Three curved windows in the ABS dome of a floor robot glow from LEDs underneath. This part is the lens that fills each of them. Measure r from the dome's vertical axis and z from the floor, in mm.
- Dome skin: z = 20.5 + 30.7 (1 − (r/114.85)^2.36)^(1/2.36). Its inside is the same curve with 27.7 for 30.7 and 111.85 for 114.85, which makes the wall about 2.7 thick at the windows.
- Window: a round-ended slot bent to r 103, 6.9 wide at the skin and drafted 0.6° wider below; centres of its ends at ±13.2°.
- LED boards: top faces at z 27.6 for two windows and z 28 for the third.
- Mist and splashes must not get in round the edge.
- Nothing may stand more than 0.5 above the skin.
- One shape for all three windows; 150,000 a year.

The skin is a surface of revolution and all windows lie at the same radius, so one moulding fits all three. I choose cyan polycarbonate, which passes the light, stands knocks and can be solvent-cemented to ABS.

The lens is a curved slot about 54 mm long that fills the window with 0.15 mm of play a side and stands 0.3 mm proud. A flange about 1.2 mm thick runs all round underneath and overlaps the dome's inside by about 1.4 mm. It is bonded there, with a gap of about 0.07 mm for the cement, and so seals the window without a gasket. A push from outside would load the bond in peel, so the joint must be continuous.

From below the lens is cored out over the LEDs, which leaves about 2 mm to shine through and avoids a thick section that would sink. If the core stopped only 1.5° shorter at each end, a solid lump about 4 mm thick would stay there and sink. So its round ends have the same centres as the lens's, at ±13.2°, which leaves a wall of 1.3 mm all round. Its sides have the window's 0.6° of draft.

CAD program (CadQuery, mm):

```python
"""Light strip."""

import math
import cadquery as cq

RADIUS = 115
SEAM = 14.5  # where the white dome meets the black base
TOP = 51.2  # crown of the dome
SHOULDER, FULLNESS = 20.5, 2.36  # the crown is a superellipse that springs from this height
RIM_DRAFT = 0.15
WALL = 3
DRAFT = 0.6
STRIP_R, STRIP_W, STRIP_HALF, STRIP_PROUD = 103, 6.6, 13.2, 0.3  # half: degrees to the middle of each round end
STRIP_FLANGE, STRIP_FLANGE_T, GLUE_GAP = 1.6, 1.3, 0.08  # the strip is bonded all round by its flange, which seals its window
BOARD_Z = 26.4


def crown(r, wall=0.0):
    """Height of the dome at radius r; with wall, of a surface that far inside it at crown and rim, and about a tenth less at the windows."""
    return SHOULDER + (TOP - wall - SHOULDER) * max(1 - (r / (RADIUS - RIM_DRAFT - wall)) ** FULLNESS, 0) ** (1 / FULLNESS)


def crown_body(wall=0.0):
    rim = RADIUS - RIM_DRAFT - wall
    radii = [rim * math.sin(math.radians(a)) ** (2 / FULLNESS) for a in range(0, 91, 6)]
    return (
        cq.Workplane("XZ")
        .spline([(r, crown(r, wall)) for r in radii], tangents=[(1, 0), (RIM_DRAFT, SEAM - SHOULDER)])
        .lineTo(rim + RIM_DRAFT, SEAM)
        .lineTo(0, SEAM)
        .close()
        .revolve(360, (0, 0, 0), (0, 1, 0))
        .rotate((0, 0, 0), (0, 0, 1), 160)
    )


def strip_body(grow=0.0, taper=0.0, half=STRIP_HALF, height=15):
    """Curved slot standing on the board, narrowing upwards by taper degrees a side."""
    low = STRIP_W / 2 + grow
    high = low - height * math.tan(math.radians(taper))
    top = BOARD_Z + height
    middle = (
        cq.Workplane("XZ")
        .polyline([(STRIP_R - low, BOARD_Z), (STRIP_R + low, BOARD_Z), (STRIP_R + high, top), (STRIP_R - high, top)])
        .close()
        .revolve(2 * half, (0, 0, 0), (0, 1, 0))
        .rotate((0, 0, 0), (0, 0, 1), -half)
    )
    round_end = (
        cq.Workplane("XZ")
        .polyline([(STRIP_R, BOARD_Z), (STRIP_R + low, BOARD_Z), (STRIP_R + high, top), (STRIP_R, top)])
        .close()
        .revolve(180, (STRIP_R, 0, 0), (STRIP_R, 1, 0))
        .rotate((0, 0, 0), (0, 0, 1), half)
    )
    return middle.union(round_end).union(round_end.mirror("XZ"))


under = WALL + GLUE_GAP
strip = strip_body(0.1, DRAFT).intersect(crown_body(-STRIP_PROUD))
flange = strip_body(STRIP_FLANGE).intersect(crown_body(under))
strip = strip.union(flange).cut(crown_body(under + STRIP_FLANGE_T))

# cored over the LEDs, with an even wall all round
core = strip_body(-1.2, DRAFT).intersect(crown_body(1.8))
result = strip.cut(core)
```
